A car and its charger talk over two 3 mm pins, and each pin needs a socket in the hand-held connector: 40,000 sockets a year. Behind the connector's face, the live sockets start at 13 mm, and the signal must close clearly after them and open before them. The housing offers a 5.2 mm seat from 19.2 to 38.5 mm, closed in front but for a 3.6 mm opening. A plate with a 3.9 mm hole backs the socket from 40.5 to 51 mm, and a sponge between seat and plate seals round it. It carries about 12 mA, through a 0.5 mm² wire or a resistor lead soldered on behind. The five power sockets use up nearly all the push a hand should give, so this one may add no more than 2 N. Outdoor use, damp.

At 12 mA conductivity hardly matters, but thin fingers must keep their spring for years. That points to phosphor bronze, turned from bar, with silver plating for a low contact resistance.

The mouth stands 19.5 mm behind the face, 6.5 mm after the live sockets, so the signal is the last to close and the first to open.

Four fingers, cut by two crossed slits 17 mm deep, are only 0.6 mm thick for most of their length. A short land of 2.8 mm grips the 3 mm pin, and the bore behind it is relieved to 3.2 mm. The pin springs each finger out by 0.1 mm, and the finger presses back with roughly 0.8 N. Even at a friction of 0.5 the pin slides in with 4 × 0.8 × 0.5 = 1.6 N, within the 2 N allowed.

A 5 mm collar fills the 2 mm gap between seat and plate. The sponge closes on it, and its rear face rests on the plate. Behind it, a 3.6 mm barrel with a 1.3 mm bore, 9 mm deep, takes the soldered wire.

CAD program (OpenSCAD, mm):

```openscad
// Signal contact.

$fn = 96;

FOAM = 3;
SQUEEZE = 1;

// diameters
body = 5;
fingers = 4.4;
pin = 3;
drilled = 2.8;
relief = 12.5;  // depth of the relief
barrel = 3.6;
bore = 1.3;
// heights of the ends
top = -19.5;
end = -52;

SOCKET_L = 21;
SLIT_W = 0.6;
SLIT_L = 17;
CRIMP_L = 9;
// each socket grips at its mouth and is wider than the pin behind it
PINCH = 0.2;
LAND_L = 2.5;
RELIEF = 0.2;
NOSE_BACK = -38.5;
MAT_SEAT = NOSE_BACK - FOAM + SQUEEZE;

root = top - SLIT_L - 1;
land = (pin - PINCH) / 2;
wide = (pin + RELIEF) / 2;
floor = top - SOCKET_L;

// A profile of (r, z) points, revolved about z.
module turned(points) {
    rotate_extrude() polygon(points);
}

module contact() {
    difference() {
        turned([
            [land + 0.5, top],
            [fingers / 2, top],
            [fingers / 2, root],
            [body / 2, root - 1],
            [body / 2, MAT_SEAT],
            [barrel / 2, MAT_SEAT],
            [barrel / 2, end],
            [bore / 2, end],
            [bore / 2, end + CRIMP_L],
            [0, end + CRIMP_L + 0.3 * bore],
            [0, floor - 0.3 * drilled],
            [drilled / 2, floor],
            [drilled / 2, top - relief],
            [wide, top - relief],
            [wide, top - LAND_L],
            [land, top - LAND_L],
            [land, top - 0.5]
        ]);
        for (a = [0, 90])
            translate([0, 0, top])
                rotate([0, 0, a])
                    cube([body, SLIT_W, 2 * SLIT_L], center = true);
    }
}

contact();
```
